Behind a robot's base stands a connector box holding a circuit board. Its top, rear wall and floor are one folded frame of 2 mm steel sheet, 330 mm wide, 260 mm high and 164 mm deep, with a 4 mm outside radius at the rear bends. The front corners of top and floor are rounded to 2 mm. This part closes the open front and both sides, dust-tight and proof against water jets (IP65). Seen from the robot's base, and measured from the box's centre line and underside, the front must take an M50 conduit gland 92 mm to the right and 52 mm up. It also takes two M6 earth screws: one 125 mm to the gland's side and 168 mm up, the other 128 mm to the opposite side and 98 mm up. A round drum comes within 22 mm of the frame's front edge. Yearly need: 400.

Three walls in one piece leave only the seams against the frame to seal. I cut the blank by laser from 2 mm DC01, the frame's own thickness, and fold it twice into a U, 330 mm wide inside. At 400 a year a stamping tool would not pay.

The U wraps the frame's edges, so one weld runs all along them and makes the case tight without a gasket. The rear corners of the sides are rounded to 4 mm to follow the frame's bends; square corners would stand proud there.

The gland gets a 50.5 mm hole and the earth screws 6.4 mm holes. All three lie in the flat front, clear of the bends, and are cut with the blank. Powder coating follows the welding, because the heat would burn it. The earth screws' inner seats, under the nuts, are masked, since powder insulates. Outside, the heads are bedded in sealant, or water would creep in through the holes.

The model, in build123d:

```python
"""Box front. Front wall and sides, welded to the frame all along their edges.

x points from the box to the robot's base, y to the gland's side and z up. The origin lies on the box's centre line,
232 mm ahead of the front's outer face and 32 mm below the box's underside.
"""

import math
from collections import namedtuple
from build123d import *

Holes = namedtuple("Holes", "face points d depth kind head sink fine", defaults=("drill", 0, 0, 0))
WAYS = {"+X": (1, 0, 0), "-X": (-1, 0, 0), "+Y": (0, 1, 0), "-Y": (0, -1, 0), "+Z": (0, 0, 1), "-Z": (0, 0, -1)}


def facing(way, x=0, y=0, z=0):
    """The plane through a point that looks that way; its own x is the next axis."""
    return Plane((x, y, z), x_dir=WAYS["+" + "YZX"["XYZ".index(way[1])]], z_dir=WAYS[way])


PITCH = {3: 0.5, 4: 0.7, 5: 0.8, 6: 1, 8: 1.25, 10: 1.5, 12: 1.75, 16: 2}
FOAM_FITTED = 2
SPOT = 10  # how far above its face a spot facer starts to cut
COUNTERSINK = 13.6  # for ISO 10642 M6
HOLDER_HEIGHT = 30
FOOT_HEIGHT = 32
RIM_TOP = 54
BOX_FRONT = -232
BOX_REAR = -402
BOX_WIDTH = 330
BOX_TOP = 290
BOX_T = 2
FRAME_X = BOX_REAR + BOX_T + FOAM_FITTED  # outer face of the frame's rear wall, where the sides end
GLAND_Y, GLAND_Z, GLAND_HOLE = 92, RIM_TOP + HOLDER_HEIGHT, 50.5
CASE_EARTH_HOLES = Holes(facing("+X", BOX_FRONT), [(-128, 130), (125, 200)], 6.4, BOX_T)


def outline(points, plane=Plane.XY):
    """A face through corner points; a third number rounds that corner."""
    face = Face(Wire.make_polygon([p[:2] for p in points]))
    for p in points:
        if len(p) > 2:
            face = face.fillet_2d(p[2], [face.vertices().sort_by_distance((*p[:2], 0))[0]])
    return plane * (face if face.normal_at().Z > 0 else -face)


def spun(points, plane=Plane.XY):
    """The solid of a half section (radius, height) about the plane's axis."""
    return plane * Solid.revolve(outline(points, Plane.XZ), 360, Axis.Z)


def strip(points, t, radius, plane):
    """The section of a bent sheet along its middle line; a third number gives a bend its own inner radius."""
    line = [Vector(*p[:2]) for p in points]
    ways = [(b - a).normalized() for a, b in zip(line, line[1:])]
    sides = {1: [], -1: []}
    for k, p in enumerate(line):
        before, after = ways[max(k - 1, 0)], ways[min(k, len(ways) - 1)]
        across, turn = Vector(0, 0, 1).cross(before + after) / (1 + before.dot(after)), before.cross(after).Z
        for side, found in sides.items():
            q, r = p + across * (side * t / 2), points[k][2] if len(points[k]) > 2 else radius
            found.append((q.X, q.Y, r + t * (side * turn < 0)) if abs(turn) > 1e-9 else (q.X, q.Y))
    return outline(sides[1] + sides[-1][::-1], plane)


def pitch_of(holes):
    return holes.fine or PITCH[holes.d]


def pilot(holes):
    """Diameter and depth of the drill that goes before a tap or reamer."""
    if holes.kind == "ream":
        return holes.d - 0.2, holes.depth + 1
    return holes.d - pitch_of(holes), holes.depth + 2 * pitch_of(holes)


def drill(*patterns):
    """Cuts hole patterns in the part that is being built."""
    tools = []
    for h in patterns:
        r, top = h.d / 2, SPOT if h.head else 1
        points = [(0, top)] + ([(h.head / 2, top), (h.head / 2, -h.sink), (r, -h.sink)] if h.head else [(r, top)])
        if h.kind in ("tap", "ream"):
            d, depth = pilot(h)
            points += [(r, -h.depth), (d / 2, -h.depth), (d / 2, -depth), (0, -depth - d / 2 * math.tan(math.radians(20)))]
        else:
            if h.kind == "countersunk":
                points[1:] = [(COUNTERSINK / 2 + top, top), (r, r - COUNTERSINK / 2)]
            points += [(r, -h.depth - 1), (0, -h.depth - 1)]
        tool = spun(points)
        tools += [h.face.location * Pos(*p) * tool for p in h.points]
    add(tools, mode=Mode.SUBTRACT)


front, side = BOX_FRONT - BOX_T / 2, (BOX_WIDTH + BOX_T) / 2
with BuildPart() as part:
    extrude(strip([(FRAME_X, side), (front, side), (front, -side), (FRAME_X, -side)], BOX_T, BOX_T, Plane.XY.offset(FOOT_HEIGHT)), BOX_TOP + BOX_T - FOOT_HEIGHT, dir=(0, 0, 1))
    fillet(part.edges().filter_by(Axis.Y).group_by(Axis.X)[0], 2 * BOX_T)
    drill(Holes(facing("+X", BOX_FRONT, GLAND_Y, GLAND_Z), [(0, 0)], GLAND_HOLE, BOX_T), CASE_EARTH_HOLES)

result = part.part
```
